- Guides a 4 mm vacuum hose and a 1.8 mm lead between the two slides of an XY stage.
- Datum: the base's top under the chuck's axis, fixed to the X slide; x right, y back, z up.
- It stands on the X slide's top, z 12.5, which ends at x 99 and y -85. A strap ties the two front faces together.
- On its left the Y table passes, edge at x 77. A clip on the table holds the bundle at x 81.5, moves between y -26 and 126, and reaches z 32.
- From that clip 148 mm of bundle bend forward in a flat loop to a fixed clip in the duct. The bundle then leaves at the rear, to the right, for a second loop to the base.
- A flat lid closes the top.
- Room: below z 42, ahead of y 155.
- Load: only the bundle.
- 60 a year.

The loop must roll beside the table without catching, so the duct is a flat trough, open along its left side where the table's clip enters. It is milled from aluminium, from both sides.

The floor lies at z 22 and the lid at 34.5, so the clip has 2.5 mm above it. Two M4 heads are sunk 1 mm below the floor, out of the bundle's way.

The fixed clip sits at x 119, y 50. The loop's legs are then 37.5 mm apart and its half circle takes 59 mm. With the table foremost the bend reaches y = (50 - 26 - 89) / 2 - 18.75 = -51. The trough begins at -66, so the bundle stays clear of its end.

The outer wall is 3 mm thick and stops at y 104, which lets the bundle out to the right. Just before that it thickens to 11 mm for a lid screw. The solid front end takes the other lid screw and the strap's. The 4 mm floor holds the M3 threads of the clips.

The part in FreeCAD (millimetres):

```python
"""Hose duct."""

from math import cos, radians, sin
import FreeCAD as App
import Part
from FreeCAD import Vector

DOWN = Vector(0, 0, -1)
BACK = Vector(0, 1, 0)
PITCH = {2: 0.4, 2.5: 0.45, 3: 0.5, 4: 0.7, 5: 0.8, 6: 1, 8: 1.25}
CLEAR = {2: 2.4, 2.5: 2.9, 3: 3.4, 4: 4.5, 5: 5.5, 6: 6.6}
COUNTERBORE = {2: 4.1, 3: 6.2, 4: 7.6, 5: 9.5, 6: 11}
MILL_R = 3.5  # inside corners left by a 6 mm cutter


def polar(radius, angle):
    return radius * cos(radians(angle)), radius * sin(radians(angle))


WAY_T, WAY_GAP, WAY_LIFT = 6, 2, 0.5  # way thickness, gap to the rail, rail's height above the way's seat
X_WAY_W = 142
X_WAY_Y = 4
RAIL_W = 10
LIP_W = 6
PLATE_T = 6
AXIS_H = WAY_LIFT + WAY_T + PLATE_T
CARRIAGE_X, CARRIAGE_HALF = (-139, 99), X_WAY_W / 2 + WAY_GAP + RAIL_W + LIP_W
DUCT_X, DUCT_Y, DUCT_Z = (78, 126), (X_WAY_Y - CARRIAGE_HALF, 130), (18, 34.5)
DUCT_FLOOR = 22
DUCT_TROUGH = -66
DUCT_SCREWS = [(89, -50), (89, 60)]
STRAP_SCREWS = [(87.5, z) for z in (9.5, 21)]
DUCT_LID_SCREWS = [(112, -74), (120, 98)]
CLIP_REACH = 8
DUCT_CLIPS = [(119, 50, 90), (119, 125, 180)]  # x, y of the bundle and the clip's turn


def block(x, y, z):
    return Part.makeBox(*(abs(b - a) for a, b in (x, y, z)), Vector(min(x), min(y), min(z)))


def profile(span, corners):
    """An outline extruded over a span of z; a third number rounds that corner."""
    points = [Vector(c[0], c[1], min(span)) for c in corners]
    outline = Part.Face(Part.makePolygon(points + points[:1]))
    solid = outline.extrude(Vector(0, 0, abs(span[1] - span[0])))
    for u, v, radius in (c for c in corners if len(c) == 3):
        corner = Vector(u, v, (span[0] + span[1]) / 2)
        solid = solid.makeFillet(radius, [e for e in solid.Edges if e.CenterOfMass.distanceToPoint(corner) < 0.01])
    return solid


def drilled(points, way, *steps):
    """Holes that enter at the points and run that way, in (diameter, depth) steps."""
    return [Part.makeCylinder(d / 2, depth, Vector(*p), way) for p in points for d, depth in steps]


def tapped(points, way, d, depth, through=False):
    return drilled(points, way, (d, depth), *([] if through else [(d - PITCH[d], depth + 2 * PITCH[d])]))


def clearance(points, way, d, depth, sink=0):
    return drilled(points, way, (CLEAR[d], depth), *([(COUNTERBORE[d], sink)] if sink else []))


def at_y(y, points):
    return [(x, y, z) for x, z in points]


def at_z(z, points):
    return [(x, y, z) for x, y in points]


def clip_screws(clips):
    return [(x + polar(CLIP_REACH, turn + 90)[0], y + polar(CLIP_REACH, turn + 90)[1]) for x, y, turn in clips]


(left, right), (front, rear), top = DUCT_X, DUCT_Y, DUCT_Z[1]
duct = block(DUCT_X, DUCT_Y, (AXIS_H, top))
duct = duct.cut(block((CARRIAGE_X[1], right), DUCT_Y, (AXIS_H, DUCT_Z[0])))
duct = duct.cut(profile((DUCT_FLOOR, top), [
    (left, DUCT_TROUGH),
    (right - 3, DUCT_TROUGH, MILL_R),
    (right - 3, 84, MILL_R),
    (right - 11, 94),
    (right - 11, 104),
    (right, 104),
    (right, rear),
    (left, rear),
]))
holes = clearance(at_z(DUCT_FLOOR, DUCT_SCREWS), DOWN, 4, DUCT_FLOOR, sink=5)
holes += tapped(at_y(front, STRAP_SCREWS[1:]), BACK, 3, 7)
holes += tapped(at_z(top, DUCT_LID_SCREWS), DOWN, 3, 6)
holes += tapped(at_z(DUCT_FLOOR, clip_screws(DUCT_CLIPS)), DOWN, 3, DUCT_FLOOR - DUCT_Z[0], through=True)
for hole in holes:
    duct = duct.cut(hole)

result = duct.removeSplitter()
Part.show(result)
```
